- Job: couples the first segment of a robot finger to its tip, so that the tip curls with the rest.
- Two pins, 27.5 mm apart. Each offers a fixed sleeve 2.95 mm across, with 1.0 mm between a flange and a nut.
- Take the first segment's pin as origin and x along the line to the tip's pin.
- A screw 2 mm across crosses the link's layer. It stands at (18.9, 1.0) with the finger open, and moves to (12.5, 5.4) as it closes.
- A screw head of 5.7 mm lies in the same layer, 7.0 mm from the tip's pin.
- Gripping puts up to 10 N of compression on the link.
- It swings with every curl, greased, in dry rooms.
- 4,000 a year, with no press die.

Only 1.0 mm is free on the pins, so the link must be thin, and it works in compression. Stainless sheet of 0.8 mm leaves 0.2 mm of end play. Pinned at both ends, it would buckle sideways only at about 540 N.

A straight link would run into the crossing screw when the finger is open. This one bows 4.5 mm to the other side and passes the screw by about 1.2 mm.

The bow adds bending: 10 N × 4.5 mm = 45 N mm on a section 5 mm deep. With the direct load that makes 16 MPa, far below the steel's yield.

The ends have a radius of 2.5 mm. That leaves 1 mm of steel round each eye and 1.6 mm to the neighbouring screw head. The outline is laser-cut, both 3 mm eyes are reamed in one jig to hold their distance, and tumbling takes off the burrs.

The model, in CadQuery:

```python
"""Finger short link."""

import math
import cadquery as cq

LINK_T, LINK_W = 0.8, 5  # stainless links
PIN_BORE = 3
SHORT_LINK = 27.5


def bowed(length, bow, width):
    """A link from the origin along x, bowed toward y."""
    r = width / 2
    angle = 2 * math.atan2(2 * bow, length)  # of the centre line at the origin
    c, s = r * math.cos(angle), r * math.sin(angle)
    return (
        cq.Workplane("XY")
        .moveTo(-s, c)
        .threePointArc((length / 2, bow + r), (length + s, c))
        .threePointArc((length + c, -s), (length - s, -c))
        .threePointArc((length / 2, bow - r), (s, -c))
        .threePointArc((-c, -s), (-s, c))
        .close()
    )


link = (
    bowed(SHORT_LINK, -4.5, LINK_W)
    .extrude(LINK_T)
    .faces(">Z")
    .workplane(origin=(0, 0, 0))
    .pushPoints([(0, 0), (SHORT_LINK, 0)])
    .hole(PIN_BORE)
)

result = link
```
